- Steers a 2.6 m model sailplane in yaw, 25° to each side, in dives up to 25 m/s.
- Datum: the top of the hinge line. The line lies on the fin's right face and runs 202 mm down, leaning 7° forward as it goes.
- Measured from the hinge line, the section is 9.7 mm thick at the top and 10.4 mm at the foot. The fin ahead of it exists only from 7 to 184 mm down; below that is the end of the tail boom, which stands upright, 3 mm ahead of the hinge line at the foot.
- The fin's rear face slopes 15° forward from the hinge toward the left.
- Hinge: adhesive tape 19 mm wide and 0.15 mm thick.
- Horn on the left, 113 mm down: 10 x 10 mm base, centred 8 mm behind the hinge and seated 3.4 mm from the right face. Four 1.6 mm pegs at 6 mm pitch pass through to a plate on the right.
- Pushrod force up to 11 N.
- Weight here upsets the balance.
- 6,000 needed each year.

At the far end of the aircraft each gram has to be balanced in the nose, so this is plain moulded foam, 150 kg/m³, with no spar.

The chord grows from 35 mm at the top to 47 mm at the foot, and the lower edge rises toward the rear. At 25 m/s and full throw the hinge moment is about 0.35 × 383 Pa × 0.0082 m² × 0.041 m = 0.045 N m.

One-sided hinging leaves the swing to the right free. To the left, the front face would meet the fin, so it slopes back 15°. Together with the fin's slope that gives 30° for the 25° throw. The boom's end has no slope, but at full throw the foot's front corner comes only 1.6 mm ahead of the hinge line, and so clears it by 1.4 mm.

The tape's recess runs from 9 to 183 mm down, because only there is a fin to stick to. The horn's pocket is moulded from the left. Four 1.7 mm holes carry its pegs through to the plate. The trailing edge is 2.8 mm thick so that the beads fill it.

The part in CadQuery (millimetres):

```python
"""Rudder, drawn lying with its right face up: the origin is the top of the hinge line, x runs aft, y down the hinge and z to the right."""

import math
import cadquery as cq

EDGE = 2.8  # trailing edges; thick enough for the beads to fill
FIN_FOOT_Z = 75
FIN_TOP_Z = 260
FIN = [(FIN_FOOT_Z, 948, 172, 16), (FIN_TOP_Z, 1004, 128, 15)]  # rows: station, leading edge's x, chord, thickness
HINGE_GAP = 0.6
TAIL_SINK = 0.2
STRIP_W, STRIP_T = 19, 0.15  # the mould can't fill a thin foam web, so each hinge is glass-filament tape, which the horn's plate pins down
HORN_X = 8
HORN_BASE = 10
HORN_SEAT = 3.4
PEG_PITCH = 6
PEG_D = 1.6


def station(foil, s):
    """Leading edge, chord and thickness of a flying surface at a station."""
    a, b = foil
    return [p + (q - p) * (s - a[0]) / (b[0] - a[0]) for p, q in zip(a[1:], b[1:])]


def profile(f, thick, edge=EDGE):
    """Half the thickness at a fraction f of the chord: NACA four-digit thickness."""
    return 5 * (thick - 0.3 * edge) * (0.2969 * math.sqrt(f) - 0.126 * f - 0.3516 * f ** 2 + 0.2843 * f ** 3 - 0.1036 * f ** 4) + f * edge / 2


def skin(foil, x, s, side):
    """The point at x and station s on the top (1) or underside (-1)."""
    nose, chord, thick = station(foil, s)
    return cq.Vector(x, side * profile((x - nose) / chord, thick), s)


def pocket(at, long, wide, deep, flare):
    """A hollow whose floor lies on the plane and whose walls open by flare."""
    grow = 2 * deep * math.tan(math.radians(flare))
    return (
        cq.Workplane(at)
        .rect(long, wide)
        .workplane(offset=deep)
        .rect(long + grow, wide + grow)
        .loft(ruled=True)
    )


def between(*outlines):
    """A solid with flat sides from one outline to the next."""
    return cq.Solid.makeLoft([cq.Wire.makePolygon(points, close=True) for points in outlines], True)


def control(foil, start, end, sink, corners, strip):
    """The ends (y, thickness, and x, y of the trailing corner) and the strip (start, length) of a control surface whose hinge runs along the top from start to end (x, station)."""
    a, b = (skin(foil, x, s, 1) - cq.Vector(0, sink, 0) for x, s in (start, end))

    def trailing(s):
        return skin(foil, sum(station(foil, s)[:2]), s, 1)

    line, length = (b - a).normalized(), (b - a).Length
    normal = (trailing((start[1] + end[1]) / 2) - a).cross(line).normalized()
    aft = line.cross(normal)
    ends = []
    for k, (x, s) in enumerate((start, end)):
        corner = trailing(corners[k]) - a
        thick = (skin(foil, x, s, 1) - skin(foil, x, s, -1)).Length - sink
        ends.append((k * length, thick, corner.dot(aft), corner.dot(line)))
    return ends, (strip[0], round(length - sum(strip)))


def pegs():
    return [(HORN_X + i * PEG_PITCH / 2, j * PEG_PITCH / 2) for i in (-1, 1) for j in (-1, 1)]


ends, strip = control(FIN, (1097, 258), (1071, 58), TAIL_SINK, corners=(258, 66), strip=(9, 19))
bevel = 15

front, slope = HINGE_GAP / 2, math.tan(math.radians(bevel))
place = 113  # the horn's y along the hinge
outlines = []
for way, (y, thick, chord, corner) in zip((1, -1), ends):
    top = [cq.Vector(front, y, 0), cq.Vector(chord, corner, 0)]
    drop = cq.Vector(0, way * math.tan(math.radians(2)), -1)  # draft on the ends
    outlines.append([*top, top[1] + drop * EDGE, top[0] + (top[1] - top[0]) * (thick * slope / (chord - front)) + drop * thick])

recess = (
    cq.Workplane("XY")
    .box(STRIP_W + 0.2, strip[1] + 0.4, 1, centered=(True, True, False))
    .translate((0, strip[0] + strip[1] / 2, -STRIP_T))
)
seat = cq.Plane(origin=(HORN_X - 2, place, -HORN_SEAT), xDir=(1, 0, 0), normal=(0, 0, -1))

wedge = (
    cq.Workplane("XY")
    .newObject([between(*outlines)])
    .cut(recess)
    .cut(pocket(seat, HORN_BASE + 5, HORN_BASE + 0.4, 10, 3))
    .pushPoints([(x, place + y) for x, y in pegs()])
    .hole(PEG_D + 0.1)
)

result = wedge
```
